Design the upright part that ties one corner's horizontal gusset plate to the side rail of a combat robot. The gusset steadies a swivelling wheel module. One part is needed a year.

Datum: x from the tray's middle, z from the rail's lower edge.

- The rail is 80 mm high and ends at x = 419. It has M8 through threads at x = 131, 198, 265, 332 and 399, each at z = 12 and z = 60.
- The gusset is 10 mm aluminium 6061. It lies at z = 24 to 34, from x = 118 to 419, and its edge can be cut to suit.
- A 5 mm rope conduit leaves the rail's outer face at x = 189.3, z = 39.3. It runs level, 27° off square, towards the tray's end, and must not be pinched.
- The gusset pushes or pulls with up to 1.2 kN, in any horizontal direction.

A flat plate against the rail does this job, with the gusset welded to its outer face. It is aluminium 6061 like the gusset, so the two can be welded, and laser-cut from 6 mm plate: 303 mm long and 76 mm high.

Ten 9 mm holes match the rail's threads. The two rows lie below and above the gusset, so both share its pull. Taken as a beam between the rows, the plate sees 1,200 × 17 × 31 / 48 = 13 N m, or about 7 MPa over its length.

The conduit crosses at a slant. In 6 mm of plate it needs 5 / cos 27° + 6 × tan 27° = 8.7 mm of length. I give it a slot 12 × 8 mm, centred at x = 191, where the conduit passes the plate's mid-thickness. The slot's lower edge stays 1.3 mm above the gusset. A 5 mm fillet weld on the gusset's top would rise 3.7 mm into the slot and leave the conduit only 4.3 mm, so that weld is left out from x = 184 to 200.

CAD program (CadQuery, mm):

```python
"""Conduit flange. x is the brief's x and y is its z; z = 0 is the plate's mid-thickness, and z points out of the tray.

RAIL_Z and the other heights among the constants count from the ground, 176 below the rail's lower edge.
"""

import cadquery as cq

THIN_PLATE = 6
CLEAR = {3: 3.4, 4: 4.5, 5: 5.5, 6: 6.6, 8: 9, 14: 14.2}
LENGTH = 838
RAIL_Z = 176
FOOT_TOP = 210
FLANGE_START, FLANGE_H = 116, 76
FLANGE_HOLE_X, FLANGE_HOLE_Z = [131 + 67 * k for k in range(5)], (188, 236)
BLOCK_ROPES = ((2, 3.5, 40), (-8, -1.7, -18))  # two conduits, each with its height from ROPE_Z in the middle; only the second's, -1.7, is used here
SWIVEL_B = 10
SWIVEL_SEAT = 8
SWIVEL_FLOAT = 1
SWIVEL_Z = FOOT_TOP - SWIVEL_SEAT
SHOULDER_H = 0.5
ROPE_DISC_Z = SWIVEL_Z + SWIVEL_B + SWIVEL_FLOAT + SHOULDER_H
GROOVE_UP = 3.5
ROPE_Z = ROPE_DISC_Z + GROOVE_UP
RAIL_SLOT_W = 8
LINK_FLANGE_X = 191
LINK_SLOT_L = 12
LINK_Z = ROPE_Z + BLOCK_ROPES[1][1]


flange = (
    cq.Workplane("XY")
    .moveTo(FLANGE_START, 0)
    .rect(LENGTH / 2 - FLANGE_START, FLANGE_H, centered=False)
    .pushPoints([(x, z - RAIL_Z) for x in FLANGE_HOLE_X for z in FLANGE_HOLE_Z])
    .circle(CLEAR[8] / 2)
    .pushPoints([(LINK_FLANGE_X, LINK_Z - RAIL_Z)])
    .slot2D(LINK_SLOT_L, RAIL_SLOT_W)
    .extrude(THIN_PLATE / 2, both=True)
)

result = flange
```
